- Two long shafts turn one inside the other in a robot's forearm. This piece keeps the inner one from whipping.
- Inner shaft: 14 mm, ground and hard. Outer tube: 20 mm bore, drawn, so its size varies a little.
- Two snap rings on the inner shaft, 18.4 mm apart, hold the piece lengthwise. It slides into the tube together with the shaft.
- It should turn with the tube and let the inner shaft run in it, and damp vibration.
- Load about 15 N; 3,000 rpm between the shafts, and up to 6,000 when they turn opposite ways.
- No lubrication in service, warm surroundings.
- Two places per robot, 800 pieces a year.

Nobody can reach this bearing to grease it, so it is oil-filled sintered bronze, turned from bar. Bore and grooves are cut in one chucking, which keeps them concentric.

- **Bore 14.07:** 0.07 of running play on the shaft.
- **Length 18:** 0.2 of end play at each snap ring. 15 N on 14 × 18 mm is 0.06 MPa, very little for this bronze even at 6,000 rpm, or 4.4 m/s.
- **Outside 19.6:** it passes a drawn bore that is slightly small.

A loose bush would rattle, so two O-rings of 1.5 mm cord centre it. Their grooves are 17.5 across and 2 wide, and start 3 mm from each end. In a 20 mm bore the cord is squeezed by 0.25. That grips the tube, takes up its tolerance and damps the shaft. Below the grooves 1.7 mm of wall remains.

CAD program (CadQuery, mm):

```python
"""A6 steady bush."""

import cadquery as cq

LONG_SHAFTS = {"A4": (40, 32, -148, 1128), "A5": (25, 20, -168, 1236), "A6": (14, 0, -196, 1280)}  # outside, bore, from, to along the arm
BUSH_L = {"A5": 25, "A6": 18}
BUSH_RUN, BUSH_PLAY, BUSH_CORD, BUSH_SQUEEZE, BUSH_GROOVE = 0.07, 0.4, 1.5, 0.25, (3, 5)  # on the shaft; in the drawn tube; of the O-rings; from each end

shaft, tube, half = LONG_SHAFTS["A6"][0], LONG_SHAFTS["A5"][1], BUSH_L["A6"] / 2
edge = 0.5

result = (
    cq.Workplane("XY")
    .circle((tube - BUSH_PLAY) / 2)
    .circle((shaft + BUSH_RUN) / 2)
    .extrude(half, both=True)
    .faces("<Z or >Z")
    .edges()
    .chamfer(edge)
)

# the grooves of its O-rings
d = tube - 2 * (BUSH_CORD - BUSH_SQUEEZE)
for side in (-1, 1):
    start, end = sorted(side * (half - z) for z in BUSH_GROOVE)
    result = result.cut(cq.Workplane("XY", origin=(0, 0, start)).circle(d).circle(d / 2).extrude(end - start))
```
